Design the start button of a small robot vacuum cleaner (200,000 a year), which passes a finger's press to a switch on the circuit board and lets a lamp on the board show. Heights are from the floor: the cover has an oval hole of 27 x 17 mm, with its underside at 58 mm and its raised surround at 61.5 mm; the switch's plunger ends at 49.1 mm under the hole's centre and closes within 0.3 mm at 1.6 N; the board's top is at 44.1 mm, it is 1.6 mm thick and has 2.9 mm holes 7 mm to each side of centre; the lamp stands 5.8 mm from centre, toward the robot's rear (+y in the program). A press at either end of the oval must work too, and the button has to stand in place by itself while the cover is lowered over it.

The hard case is a press at one end, which tilts the button. I mould it in ABS as a hollow oval cap, 26.4 x 16.4 mm, with about 0.3 mm of gap in the hole. It stands 0.8 mm over the surround. A cross-shaped stem rests on the plunger.

A flange 1.5 mm wide lies 0.4 mm under the cover and keeps the button in. Pressed at one end, the far end of the flange rises 0.4 mm and stops, 14.7 mm from centre. When the middle has sunk by 0.3 mm, the leg 7 mm out has sunk by 0.63 mm. So I end the legs' shoulders 0.8 mm above the board, and the switch closes first.

Below the shoulders, tongues 2.2 mm wide reach through the board's holes and keep the button upright during assembly. A 2 mm hole in the roof shows the lamp.

The model, in CadQuery:

```python
"""Button."""

from math import radians, tan
import cadquery as cq

WALL = 1.5
THIN = 1.2
DRAFT = 1.0
RIB_DRAFT = 0.6
BUTTON = (26.4, 16.4)
BUTTON_TOP = 62.3
LAMP_AHEAD = 5.8
LAMP_D = 2
FLANGE_Z = 56.4
LEG_X, LEG, LEG_GAP, TONGUE_W = 7, (1.35, 10), 0.8, 2.2  # its legs clear the board until the switch has closed, also when it is pressed at one end
BOARD_Z = 42.5
BOARD_T = 1.6
BOARD_TOP = BOARD_Z + BOARD_T
SWITCH_H = 5
CENTRE = [(0, 0)]


def lean(rise, angle=DRAFT):
    return abs(rise) * tan(radians(angle))


def oval(size, low, high, grow=0.0):
    """Slot that narrows upwards by the draft."""
    return (
        cq.Workplane("XY", origin=(0, 0, low))
        .slot2D(size[0] + 2 * grow, size[1] + 2 * grow)
        .extrude(high - low, taper=DRAFT)
    )


def ribs(places, size, root, tip):
    """Rectangular ribs that hang from the height root and narrow down to the height tip."""
    return (
        cq.Workplane(cq.Plane(origin=(0, 0, root), xDir=(1, 0, 0), normal=(0, 0, -1)))
        .pushPoints(places)
        .rect(*size)
        .extrude(root - tip, taper=RIB_DRAFT)
    )


button = oval(BUTTON, FLANGE_Z + THIN, BUTTON_TOP).faces(">Z").edges().fillet(0.9)
button = button.union(oval(BUTTON, FLANGE_Z, FLANGE_Z + THIN, WALL))  # flange
button = button.cut(oval(BUTTON, FLANGE_Z, BUTTON_TOP - WALL, -THIN))
for size in ((5, THIN), (THIN, 5)):  # cross-shaped stem
    button = button.union(ribs(CENTRE, size, BUTTON_TOP - WALL, BOARD_TOP + SWITCH_H))

# legs; their tongues stand in holes of the board, which keeps the button in place while the shell is lowered over it
legs, shoulder = [(side * LEG_X, 0) for side in (1, -1)], BOARD_TOP + LEG_GAP
tongue = (LEG[0] - 2 * lean(BUTTON_TOP - WALL - shoulder, RIB_DRAFT), TONGUE_W)
button = button.union(ribs(legs, LEG, BUTTON_TOP - WALL, shoulder))
button = button.union(ribs(legs, tongue, shoulder, BOARD_Z - 0.8))

button = button.cut(
    cq.Workplane("XY", origin=(0, LAMP_AHEAD - 0.3, BUTTON_TOP - WALL))
    .circle(LAMP_D / 2)
    .extrude(WALL)
)

result = button
```
